This is the load-carrying tray of a builder's barrow: at least 70 litres of heaped sand, up to 1300 N, shovelled in and tipped out over the front. Measure back from the axle and up from the ground. The axle is 187 mm up, and the tyre, 374 mm across, turns under the front of the tray. Two bearers carry the floor, their tops 294 mm up, with M8 bolts at 100 mm either side, 310 mm back, and at 124 mm either side, 678 mm back; each has a cup 4.5 mm deep with a flat 36 mm wide. Two stays, 97 mm either side, prop the front about 480 mm up. The bolts have domed heads 4.4 mm high and 8.3 mm square necks. Hands touch the rim, and wet cement stays in it. We need 100,000 a year, from a press of 400 tonnes at most.

At this volume the tray is drawn in one piece from 0.8 mm DC01, then trimmed, pierced, beaded and powder coated. There are no seams to weld or leak.

The front wall rises at 37 degrees, 30 mm clear of the tyre, and lets the load slide out. The other walls lean out by about 16 degrees so that the punch can leave, and the corners are large for drawing: 52 mm radius at the floor, 100 to 115 mm at the mouth. It holds 57 litres to the rim and about 80 heaped.

A 20 mm flange ends in a 9 mm bead, rolled through 300 degrees, which stiffens the rim and keeps the cut edge from the hands. A 9 mm step stiffens the floor. Dimples 4.5 mm deep sink the bolt heads below a shovel's path. At the stays they become long pads, about 23 x 95 mm on the flat, which spread the push.

The model, in FreeCAD:

```python
"""Tray. The pan, with a bead rolled round its rim."""

import FreeCAD as App
import Part
from FreeCAD import Vector
from math import cos, radians, sin, tan

SIDES = (1, -1)
M8_HOLE = 9
SLOT_R = 1
BEND_R = 85
RAIL_SPREAD = 7.5
NOSE_AT = -128
SHEET = 0.8
FLOOR_Z, STEP, LEDGE_W = 295, 9, 22
LEDGE_Z = FLOOR_Z + STEP
LEDGE_FRONT, LEDGE_REAR, LEDGE_HALF, LEDGE_CORNER_R = 208, 757, 180, 52
MOUTH_FRONT, MOUTH_Z, MOUTH_CORNER_R = -131, 557, (115, 100)  # corners: front, rear
RIM_SLOPE, SIDE_TAPER, SIDE_LEAN, REAR_LEAN = 7.3, 1, 15.5, 16.5
RIM_W, BEAD_R = 20, 4.5
BEAD_TURN = 300  # the cut edge is rolled in under the flange
DIE_R, PUNCH_R = 8, 10
DIMPLE_FLAT, DIMPLE_DEPTH, DIMPLE_SLOPE = 24, 4.5, 27
PAD_W, PAD_L = 28, 100  # long dimples in the front wall, which spread the stays' push and sink their bolts
TRAY_HOLE_L = 9.5  # the square holes are a little long, since they are punched aslant
REAR_BOLTS = (124, 678)
FRONT_BOLTS = (100, 310)
X, Y, Z = Vector(1, 0, 0), Vector(0, 1, 0), Vector(0, 0, 1)


def at(x, y, z):
    """A placement that only shifts."""
    return App.Placement(Vector(x, y, z), App.Rotation())


def plane(origin, normal):
    """A placement whose z axis is the normal."""
    return App.Placement(origin, App.Rotation(Z, normal))


RIM = plane(Vector(0, MOUTH_FRONT, MOUTH_Z), Vector(0, sin(radians(RIM_SLOPE)), cos(radians(RIM_SLOPE))))
RIM_NORMAL = RIM.Rotation.multVec(Z)
FRONT_WALL = plane(RIM.Base, Vector(0, MOUTH_Z - LEDGE_Z, LEDGE_FRONT - MOUTH_FRONT))
REAR_WALL = plane(Vector(0, LEDGE_REAR, LEDGE_Z), Vector(0, -1, tan(radians(REAR_LEAN))))
SIDE_WALL = plane(
    Vector(LEDGE_HALF, LEDGE_FRONT, LEDGE_Z), Vector(-1, tan(radians(SIDE_TAPER)), tan(radians(SIDE_LEAN)))
)
STAY_FOOT_AT, STAY_TOP_AT = -46, 120  # the bolts: along the rail, and down the front wall


def rail_x(along):
    """Half the distance between the rails' centres."""
    return BEND_R / cos(radians(RAIL_SPREAD)) + (along - NOSE_AT) * tan(radians(RAIL_SPREAD))


def offset(plane, distance):
    """A plane moved along its normal."""
    return plane * at(0, 0, distance)


def meet(plane, start, way):
    """Where a line meets a plane."""
    normal = plane.Rotation.multVec(Z)
    return start + way * ((plane.Base - start).dot(normal) / way.dot(normal))


def placed(shape, placement):
    """A copy of a shape, moved by a placement."""
    copy = shape.copy()
    copy.Placement = placement * copy.Placement
    return copy


STAY_X = rail_x(STAY_FOOT_AT)
PADS = offset(FRONT_WALL, -DIMPLE_DEPTH)
FLOOR_SEATS = [at(s * x, y, FLOOR_Z - DIMPLE_DEPTH) for x, y in (FRONT_BOLTS, REAR_BOLTS) for s in SIDES]
WALL_SEATS = [PADS * at(s * STAY_X, STAY_TOP_AT, 0) for s in SIDES]


def round_polygon(corners, radii):
    """A closed wire through some corners, each rounded to its radius. It starts on the first side."""
    arcs = []
    for i, (corner, r) in enumerate(zip(corners, radii)):
        back = (corners[i - 1] - corner).normalize()
        ahead = (corners[(i + 1) % len(corners)] - corner).normalize()
        inward = (back + ahead).normalize()
        half = back.getAngle(ahead) / 2
        arcs.append(
            Part.Arc(
                corner + back * (r / tan(half)),
                corner + inward * (r / sin(half) - r),
                corner + ahead * (r / tan(half)),
            )
        )
    edges = []
    for arc, following in zip(arcs, arcs[1:] + arcs[:1]):
        edges += [Part.LineSegment(arc.EndPoint, following.StartPoint).toShape(), following.toShape()]
    return Part.Wire(edges)


def tray_outline(plane, radii, t=0, grow=0):
    """Where the tray's walls, t further out, cut a plane; grown by a margin, with round corners."""
    rearward = plane.Rotation.multVec(Y)
    corners = []
    for wall, way in ((FRONT_WALL, -1), (REAR_WALL, 1)):
        middle = meet(offset(wall, -t), plane.Base, rearward) + rearward * (way * grow)
        corner = meet(offset(SIDE_WALL, -t), middle, X)
        corners += [Vector(-way * side * (corner.x + grow), corner.y, corner.z) for side in (-1, 1)]
    front_r, rear_r = [r + grow + t for r in radii]
    return round_polygon(corners, (front_r, front_r, rear_r, rear_r))


def rim_outline(grow):
    return tray_outline(RIM, MOUTH_CORNER_R, grow=grow)


def stay_pad(t):
    """The hollow of a pad (t = 0) or its outside, about the bolt's seat."""
    height = DIMPLE_DEPTH + 1
    r = PAD_W / 2 + t * tan(radians(DIMPLE_SLOPE / 2))
    top_r = r + height / tan(radians(DIMPLE_SLOPE))
    end_y = (PAD_L - PAD_W) / 2
    section = Part.makePolygon(
        [
            Vector(-r, -end_y, -t),
            Vector(-top_r, -end_y, height - t),
            Vector(top_r, -end_y, height - t),
            Vector(r, -end_y, -t),
            Vector(-r, -end_y, -t),
        ]
    )
    middle = Part.Face(section).extrude(Vector(0, 2 * end_y, 0))
    end = Part.makeCone(r, top_r, height, Vector(0, end_y, -t), Z, 180)
    pad = middle.multiFuse([end, end.rotated(Vector(0, 0, 0), Z, 180)]).removeSplitter()
    return pad.makeFillet(PUNCH_R + t, [e for e in pad.Edges if e.BoundBox.ZMax < 0.01 - t])


def is_across(face, direction):
    """Whether a face is flat and square to a direction."""
    return isinstance(face.Surface, Part.Plane) and face.Surface.Axis.cross(direction).Length < 1e-4


def inner_edges(faces):
    """The edges round the openings in some faces."""
    return [e for f in faces for w in f.Wires if not w.isSame(f.OuterWire) for e in w.Edges]


def tray_form(t, margin):
    """All that lies inside the tray's inner (t = 0) or outer face, under a plate on its flat rim."""
    ledge = at(0, 0, LEDGE_Z)
    top, level = offset(RIM, -t), offset(ledge, -t)
    corners = 2 * [LEDGE_CORNER_R]
    step_grow = t * tan(radians(22.5)) - LEDGE_W
    step_top = tray_outline(ledge, corners, grow=step_grow).translated(Vector(0, 0, -t))
    step_foot = tray_outline(ledge, corners, grow=step_grow - STEP).translated(Vector(0, 0, -t - STEP))
    dimple_r = DIMPLE_FLAT / 2 + t * tan(radians(DIMPLE_SLOPE / 2))
    dimple = Part.makeCone(dimple_r, dimple_r + DIMPLE_DEPTH / tan(radians(DIMPLE_SLOPE)), DIMPLE_DEPTH)
    plate = Part.Face(rim_outline(margin).translated(RIM_NORMAL * -t)).extrude(RIM_NORMAL * BEAD_R)

    walls = [tray_outline(level, corners, t), tray_outline(top, MOUTH_CORNER_R, t)]
    form = Part.makeLoft(walls, True, True)
    form = form.fuse(Part.makeLoft([step_foot, step_top], True, True))
    form = form.fuse(plate)
    for seat in FLOOR_SEATS:
        form = form.fuse(placed(dimple, seat * at(0, 0, -t)))

    rim_faces = [f for f in form.Faces if is_across(f, RIM_NORMAL)]
    form = form.makeFillet(DIE_R - t, inner_edges(rim_faces))
    level_edges = [e for f in form.Faces if is_across(f, Z) for e in f.OuterWire.Edges]
    form = form.makeFillet(PUNCH_R + t, level_edges)

    pad = stay_pad(t)
    for seat in WALL_SEATS:
        form = form.fuse(placed(pad, seat))
    pressed = [f for f in form.Faces if not is_across(f, RIM_NORMAL)]
    return form.makeFillet(PUNCH_R - t, inner_edges(pressed))


def neck_hole(length):
    """What is punched out for a bolt's square neck: a square, or a slot along y."""
    hole = Part.makeBox(M8_HOLE, length, 2 * M8_HOLE, Vector(-M8_HOLE / 2, -length / 2, -M8_HOLE))
    return hole.makeFillet(SLOT_R, [e for e in hole.Edges if e.BoundBox.ZLength > M8_HOLE])


def tray_pan(flange):
    """The tray as drawn and pierced, with a flat flange. Its origin is the front of the mouth, with the rim level."""
    pan = tray_form(SHEET, flange).cut(tray_form(0, 2 * flange))
    hole = neck_hole(TRAY_HOLE_L)
    for seat in FLOOR_SEATS + WALL_SEATS:
        pan = pan.cut(placed(hole, seat))
    return placed(pan, RIM.inverse())


def on_bead(r, turn):
    """A point of the bead's section, some way round from its top."""
    return Vector(0, r * cos(radians(90 + turn)) - RIM_W, r * sin(radians(90 + turn)) - BEAD_R)


bead_path = placed(rim_outline(RIM_W), RIM.inverse())
outer, inner = [
    Part.Arc(on_bead(r, 0), on_bead(r, BEAD_TURN / 2), on_bead(r, BEAD_TURN)) for r in (BEAD_R, BEAD_R - SHEET)
]
bead_section = Part.Wire(
    [
        outer.toShape(),
        Part.LineSegment(on_bead(BEAD_R, BEAD_TURN), on_bead(BEAD_R - SHEET, BEAD_TURN)).toShape(),
        inner.toShape(),
        Part.LineSegment(on_bead(BEAD_R - SHEET, 0), on_bead(BEAD_R, 0)).toShape(),
    ]
)
bead = bead_path.makePipeShell([bead_section], True, False)

result = tray_pan(RIM_W).fuse(bead)
Part.show(result)
```
